- Job: close the top of the round tail end of a model aircraft's body, over the pusher motor. It must come off so that the motor's bell can be held while the propeller nut is turned.
- Datum: the motor's propeller seat on the shaft axis; distances run forward.
- The body's lower half ends at shaft height. Its outside radius is 17.5 mm at 1 mm forward, 19 at 21.5 and 19.5 at 45; its wall is 1.5 mm.
- The turning bell is 27.9 mm across, from 1 to 15 mm forward. A 34 mm spinner turns directly behind the seat.
- The body's sides step up to 7.8 mm above the shaft at 45.5 mm forward, and the wing's cover begins 45.9 mm forward.
- Inside the body, 38.5 mm forward and 11 mm below the shaft, two bosses face each other 1.2 mm apart, with a 2.2 mm cross screw.
- Warm air from a 250 W motor, vibration, sun.
- Quantity: 10,000 a year.

This is a half shell that continues the body's curve, 44 mm long and 1.5 mm thick. At its rear end the inside radius is 16 mm, which leaves 2 mm round the bell. The edge stops 1 mm short of the spinner.

One screw should free it, and no head should show on top. A 1.2 mm blade therefore hangs from the roof into the slot between the two bosses, and the cross screw clamps it there. One screw alone would let the long edges spread, so each edge has a lip of three ribs, spread over 12 mm, that reaches 2 mm down inside the body's wall.

ABS matches the body around it and is injection moulded. The shell, lips and blade all draw in one direction, up and down. The screw hole runs across that direction, so it is drilled afterwards, which is cheaper than a slide for one 2.4 mm hole.

A solid lip would be 3.2 mm thick at the edge, twice the wall, and would sink the outside. The ribs are 0.75 mm thick at the edge, and draft brings them to 0.9 at their tops, about 60% of the wall. The blade can't be that thin: it fills the slot with 1.2 mm at the screw, and draft thickens it to 1.7 at the roof, more than the wall. The roof will sink over it, so a groove 0.3 mm deep along the top hides the line. The groove is 3 mm wide, because a sink spreads past the blade's own 1.7 mm. It leaves 1.2 mm of wall and stops 2 mm short of the rear edge, which stays whole.

The model, in build123d:

```python
"""Motor cowl. x runs forward and z up; the motor's propeller seat is at x = -213.5, y = 0, z = 154."""

import math
from functools import cache
from itertools import pairwise
from build123d import *

THIN = 1.5  # wall of the cowl and of the body
DRAFT = 1
COWL_SCREW = (-175, 143)
POD_CLEAR = 2.4
PROP_Z = 154
COWL = [(-212.5, 17.5), (-192, 19), (-168.4, 19.5)]  # x, radius
COWL_BLADE, COWL_LIP = (9, 1.2), (-185, 12, 1.3, 17.3)  # length and thickness; x, length, thickness and outer y
COWL_RIB, COWL_GROOVE = 0.75, (3, 0.3)  # thickness of each lip's ribs at the edge; width and depth


def tan(degrees):
    return math.tan(math.radians(degrees))


def grown(corners, by):
    """The outline of corners (u, v) or (u, v, radius), moved outward."""
    points = [Vector(*c[:2]) for c in corners]
    turn = math.copysign(1, sum(a.cross(b).Z for a, b in pairwise([*points, points[0]])))
    out = []
    for k, (point, corner) in enumerate(zip(points, corners)):
        before, after = (point - points[k - 1]).normalized(), (points[(k + 1) % len(points)] - point).normalized()
        point += (before + after).cross(Vector(0, 0, turn)) * by / (1 + before.dot(after))
        radius = [max(r + by * turn * math.copysign(1, before.cross(after).Z), 0.3) for r in corner[2:]]
        out.append((point.X, point.Y, *radius))
    return out


def rounded_path(points, radii, closed=False):
    """Straight lines through the points, with an arc of its radius at each corner."""
    ends, edges = [], []
    for k, (point, radius) in enumerate(zip(points, radii)):
        back, on = (points[k - 1] - point).normalized(), (points[(k + 1) % len(points)] - point).normalized()
        reach = radius / tan(back.get_angle(on) / 2) if radius else 0
        ends.append((point + back * reach, point + on * reach, -back))
    for (start, end, way), following in pairwise(ends + ends[:closed]):
        if start != end:
            edges.append(Edge.make_tangent_arc(start, way, end))
        edges.append(Edge.make_line(end, following[0]))
    return Wire(edges)


def outline(corners):
    """A flat face through corners (u, v) or (u, v, radius)."""
    return Face(rounded_path([Vector(*c[:2]) for c in corners], [sum(c[2:]) for c in corners], closed=True))


def oblong(length, width, radius=0, at=(0, 0), angle=0):
    """The corners of a rectangle."""
    spots = [Vector(u * length / 2, v * width / 2).rotate(Axis.Z, angle) + at for u, v in ((-1, -1), (1, -1), (1, 1), (-1, 1))]
    return [(p.X, p.Y, radius) if radius else (p.X, p.Y) for p in spots]


def prism(corners, first, last, draft=DRAFT, plane=Plane.XY, true_at=None):
    """The outline drawn along the plane's normal from first to last, narrowing that way by the draft; it has its true size at first or true_at."""
    true_at = first if true_at is None else true_at
    lean = tan(draft) * math.copysign(1, last - first)
    return Solid.make_loft([plane.offset(h) * outline(grown(corners, (true_at - h) * lean)).outer_wire() for h in (first, last)], ruled=True)


def turned(corners, plane=Plane.XY, angle=360):
    """The outline of corners (radius, height), revolved about the plane's normal."""
    return plane * Solid.revolve(Plane.XZ * outline(corners), angle, Axis.Z)


def peg(d, first, last, at=(0, 0), draft=0.6, plane=Plane.XY):
    """A round boss or core pin along the plane's normal, d across at first and widening toward last."""
    return turned([(0, first), (d / 2, first), (d / 2 + abs(last - first) * tan(draft), last), (0, last)], Plane(plane.location * Pos(*at)))


def mirrored(shape):
    return shape.mirror(Plane.XZ)


def both(shape):
    return [shape, mirrored(shape)]


def nacelle(inset, front):
    """The round body behind the wing, as far as x = front."""
    with BuildPart() as body:
        with BuildSketch(Plane.XZ):
            with BuildLine():
                skin = Spline(*[(x, PROP_Z - r + inset) for x, r in COWL], (-150, PROP_Z - COWL[-1][1] + inset))
                Polyline(skin @ 1, (-150, PROP_Z), (COWL[0][0], PROP_Z), skin @ 0)
            make_face()
        revolve(axis=Axis((0, 0, PROP_Z), (1, 0, 0)))
        split(bisect_by=Plane.YZ.offset(front), keep=Keep.BOTTOM)
    return body.part


def cowl_fittings():
    """The blade that the body's bosses clamp, and a lip of three ribs inside each rim."""
    (x, z), (at, length, thick, y) = COWL_SCREW, COWL_LIP
    places = [at + k * (length - COWL_RIB) / 2 for k in (-1, 0, 1)]
    lips = [*[prism(oblong(COWL_RIB, thick, at=(rib, y - thick / 2)), PROP_Z, PROP_Z - 2, 0) for rib in places],
            *[prism(oblong(COWL_RIB, 6, at=(rib, y - thick + 3)), 175, PROP_Z, 0.6, true_at=PROP_Z) for rib in places]]
    blade = prism(oblong(*COWL_BLADE, at=(x, 0)), 175, z - 4.5, 0.5, true_at=z)
    return [shape & nacelle(THIN / 2, -160) for shape in (blade, *[half for lip in lips for half in both(lip)])]


def cowl_groove():
    """A line along the top that hides the sink over the blade; it stops short of the rear edge."""
    (width, depth), rear, front = COWL_GROOVE, COWL[0][0], COWL[-1][0]
    return prism(oblong(front - rear, width, at=((front + rear) / 2 + 2, 0)), 175, 165, true_at=172) - nacelle(depth, -160)


@cache
def cowl_blank():
    with BuildPart() as cowl:
        add(nacelle(0, COWL[-1][0]))
        add(nacelle(THIN, -160), mode=Mode.SUBTRACT)
        split(bisect_by=Plane.XY.offset(PROP_Z))
        add(cowl_fittings())
        add(cowl_groove(), mode=Mode.SUBTRACT)
    return cowl.part


with BuildPart() as cowl:
    add(cowl_blank())
    add(peg(POD_CLEAR, -2, 2, COWL_SCREW, 0, Plane.XZ), mode=Mode.SUBTRACT)

result = cowl.part
```
